- Drive wheel of a toy spider that also wags one side's legs by a crank. Datum: the wheel's middle plane, outward positive.
- Axle: 3 mm steel, ending in a 2.3 mm square from −1.5 to +1.3 mm. Both wheels' cranks must stay opposite. A bearing ends at −3.8 mm.
- Tyre: soft ring, 28 mm outside, 5 mm wide, 23.4 mm inside before stretching, with an inner groove 0.6 mm deep.
- Leg fork: two jaws 4.4 mm apart, from +4.1 to +6.9 mm. They need a throw of 1.8 mm.
- A wall stands at +9 mm.
- Load: half the toy's 1.8 N weight, and up to 34 N fore and aft from the fork when a leg is pushed.
- 196 rpm, indoors; 200,000 a year.

Wheel and crank are one acetal moulding: it slides well in the fork and is strong enough for a thin pin. The 4 mm pin stands on the outer face, 1.8 mm off centre. The fork's 34 N acts 3 mm from the face, on a section of 6.2 mm³ with its 1.4 mm core: 34 × 3 / 6.2 = 16 MPa. A 0.6 mm fillet eases the root, and the core hole stops there, so that the root stays solid.

Pin and axle overlap in the side view, so the socket is blind. It ends at +1.3 mm, below the face. Its square part sets the crank's angle and passes the torque; the round part, 2.96 mm, grips the 3 mm axle.

The tyre stretches over a 24 mm seat with a ridge in the middle that fills its groove. The mould parts and is gated on that ridge, where the tyre hides the mark. Rim and web are about 1.5 mm thick. The hub reaches to −3.5 mm, leaving 0.3 mm to the bearing.

The part in FreeCAD (millimetres):

```python
"""Wheel. z points outward from the wheel's middle plane, and the crank lies on +y."""

import math
import FreeCAD as App
import Part
from FreeCAD import Vector

THIN_WALL = 1.5
DRAFT = 0.6  # degrees
LEAD_IN = 0.3
AXLE_L = 38.6
HUB_PRESS_D = 2.96
AXLE_SQUARE, SQUARE_FROM = 2.3, 16.5  # square ends drive the wheels and keep the cranks opposite
WHEEL_D, WHEEL_W, TRACK = 28, 5, 36
TYRE_T = 2
RIDGE_H = 0.6
RIDGE_W = 1.4
HUB_D, HUB_X = 6.2, 14.5
CRANK_R, CRANK_D, CRANK_END_X, CRANK_ROOT_R, CRANK_CORE_D = 1.8, 4, 25.2, 0.6, 1.4
WHEEL_FACE_X = (TRACK + WHEEL_W) / 2


def slope(height, angle=DRAFT):
    return abs(height) * math.tan(math.radians(angle))


def peg(d, z0, z1, draft=DRAFT):
    """A round boss or core pin, d across at z0, that narrows toward z1 (widens, if the draft is negative)."""
    return turned([(0, z0), (d / 2, z0), (d / 2 - slope(z1 - z0, draft), z1), (0, z1)])


def bore(d, z0, z1, draft=0.0):
    """A hole from its mouth at z0, with a lead-in, to z1, where it is d across."""
    way, mouth = math.copysign(1, z1 - z0), d / 2 + slope(z1 - z0, draft)
    return turned([(0, z0), (mouth + LEAD_IN, z0), (mouth, z0 + way * LEAD_IN), (d / 2, z1), (0, z1)])


def turned(profile):
    """A solid of revolution about z through the points (r, z)."""
    points = [Vector(r, 0, z) for r, z in profile]
    return Part.Face(Part.makePolygon(points + points[:1])).revolve(Vector(0, 0, 0), Vector(0, 0, 1), 360)


def rim_profile(less=0.0):
    """The wheel's rim with the ridge that keeps the tyre on, as (r, z) from its middle plane."""
    seat = WHEEL_D / 2 - TYRE_T - less
    half = [(seat + RIDGE_H, RIDGE_W / 4), (seat, RIDGE_W / 2), (seat, WHEEL_W / 2)]
    return [(r, -z) for r, z in half[::-1]] + half


inside, face, hub_end = WHEEL_D / 2 - TYRE_T - THIN_WALL, WHEEL_FACE_X - TRACK / 2, HUB_X - TRACK / 2
part = turned([(0, hub_end), (HUB_D / 2, hub_end), (HUB_D / 2 + 0.1, face - THIN_WALL), (inside, face - THIN_WALL), (inside + 0.1, -WHEEL_W / 2), *rim_profile(), (0, face)])

crank_at = Vector(0, CRANK_R, 0)
end = CRANK_END_X - TRACK / 2
crank = turned([(0, face), (CRANK_D / 2, face), (CRANK_D / 2, end - LEAD_IN), (CRANK_D / 2 - LEAD_IN, end), (0, end)])
part = part.fuse(crank.translated(crank_at)).removeSplitter()
root = min([e for e in part.Edges if abs(e.CenterOfMass.z - face) < 1e-4], key=lambda e: e.Length)
part = part.makeFillet(CRANK_ROOT_R, [root])
part = part.cut(peg(CRANK_CORE_D, end, face + CRANK_ROOT_R).translated(crank_at))

# The axle hole is round up to the shoulder, and has four flats from there to its end
shoulder, axle_end = SQUARE_FROM + LEAD_IN - TRACK / 2, (AXLE_L - TRACK) / 2
depth = axle_end - shoulder + 1
flats = Part.makeBox(HUB_D, HUB_D, depth, Vector(-HUB_D / 2, -HUB_D / 2, shoulder))
flats = flats.cut(Part.makeBox(AXLE_SQUARE, AXLE_SQUARE, depth + 2, Vector(-AXLE_SQUARE / 2, -AXLE_SQUARE / 2, shoulder - 1)))
part = part.cut(bore(HUB_PRESS_D, hub_end, axle_end).cut(flats))

result = part
Part.show(result)
```
